This shaft runs the length of a robot's upper arm and carries 2.4 N m from a belt pulley at the back to a pinion at the wrist, at up to 630 rev/min. A second shaft, an 8 mm rod, turns inside it at another speed and needs a bearing at the rear end, where it is ground to 7.96 mm; a sintered bush of 8 × 12 × 8 mm is in stock. From the floor of the pinion's socket, which is 15.04 mm wide and 21 mm deep and holds the tube by two M4 set screws, a ball bearing with a 15 mm bore lies at 632 to 639 mm. The pulley grips a 15 mm shaft from 641 mm on, and a thrust washer, whose thickness is picked at assembly, begins at about 661.1 mm. Twist shows as error at the tool, after a further reduction of 13.5. One thousand a year are needed.

Pinion, bearing and pulley all fit 15 mm, so ground precision tube of that size needs no turning outside. It is sawn, faced and chamfered at 661 mm, which stops 0.1 mm short of the thrust washer.

The wall is 2.5 mm. That leaves a 10 mm bore, and 1 mm of air all round the rod. Over about 640 mm, 2.4 N m twists the tube by 2,400 × 640 / (80,000 × 3,990) = 0.0048 rad. After the reduction of 13.5 that is 0.02° at the joint.

The rear end is bored to 12 mm for 8 mm of length, and the bush is pressed in flush with the end. This supports the rod at the very end of the tube. The wall left there is 1.5 mm. The press fit swells it by a hundredth of a millimetre or so, so the bush goes in only once the tube's end has passed through the ball bearing, with the pinion stood on a mandrel, or the press would push the tube out again at the wrist. The press fit and the pulley's grip close the bush to about 8 mm, which leaves the rod's 7.96 mm journal about 0.04 mm of play.

CAD program (CadQuery, mm):

```python
"""Drive tube, along z. Its front end, on the floor of the pinion's socket, lies at z = -571, and its rear end at z = 90."""

import cadquery as cq

PRESS = 0.04
SLIP = 0.04
DRIVE_TUBE = (15, 2.5, -571, 90)
RINGS = {  # bore, outside, width
    "Rod bush": (8 + SLIP, 12 + PRESS, 8)}
TAIL_BUSH_Z = DRIVE_TUBE[3] - RINGS["Rod bush"][2]  # flush with the drive tube's tail


def drive_tube():
    """Its tail is bored for the bush that carries the rod inside it."""
    d, wall, low, high = DRIVE_TUBE
    bore, seat = d - 2 * wall, RINGS["Rod bush"][1] - PRESS
    return (
        cq.Workplane("XY", origin=(0, 0, low))
        .circle(d / 2)
        .extrude(high - low)
        .faces(">Z")
        .workplane()
        .cboreHole(bore, seat, high - TAIL_BUSH_Z)
        # every square outside corner, so not the one at the foot of the seat
        .edges("%CIRCLE")
        .filter(lambda e: abs(e.Center().z - TAIL_BUSH_Z) > 0.01 or e.radius() < (bore + seat) / 4)
        .chamfer(0.3)
    )


result = drive_tube()
```
